A small linear actuator lies flat above the floor plate of a cleaning robot and pulls a Bowden cable. Its rear eye needs an anchor.

- The 3 mm steel plate has a 9 mm hole for an M8 x 50 screw from below, with washer and nut on top.
- The eye's axis is upright; it is 20 mm wide with a 14.2 mm bore.
- The cable's line runs 24 mm above the plate, through the middle of the eye.
- The actuator's case hangs 9 mm lower than the eye's underside and must not touch the plate.
- Once tightened, the eye must not rattle.
- Load: up to 1,500 N along the cable.
- Dry to damp; 200 a year.

The cable's height puts the eye's underside 14 mm above the plate, which leaves 5 mm under the case. One stepped sleeve does both jobs: a foot 22 mm across and 14 mm high carries the eye, and a 14 mm neck fills its bore.

The neck is 19.7 mm long, 0.3 mm shorter than the eye is wide. The nut therefore grips the eye against the foot's shoulder before it reaches the sleeve's end, and nothing rattles. The 16 mm washer overlaps the eye's bore by only 0.9 mm all round; if it beds in, it lands on the sleeve.

At 1,500 N the anchor is tipped with 1,500 x 24 = 36 N m. Inside its 0.5 mm chamfer the foot bears on the plate out to 10.5 mm from the screw's axis, so the M8 has to hold 3.4 kN, well within its tightening force. The sleeve itself is mostly squeezed, and aluminium is enough. It is turned from bar, with an 8.5 mm hole through it.

The part in CadQuery (millimetres):

```python
"""Hanger sleeve."""

import cadquery as cq

BAR_D = 14
EYE_WIDE = 20
SLEEVE_LONG = 14

result = (
    cq.Workplane("XY")
    .circle(11)
    .extrude(SLEEVE_LONG)
    .faces("<Z")
    .edges()
    .chamfer(0.5)
    .faces(">Z")
    .workplane()
    .circle(BAR_D / 2)
    .extrude(EYE_WIDE - 0.3)
    .faces(">Z")
    .edges()
    .chamfer(0.5)
    .faces(">Z")
    .workplane()
    .hole(2 * 4.25)
)
```
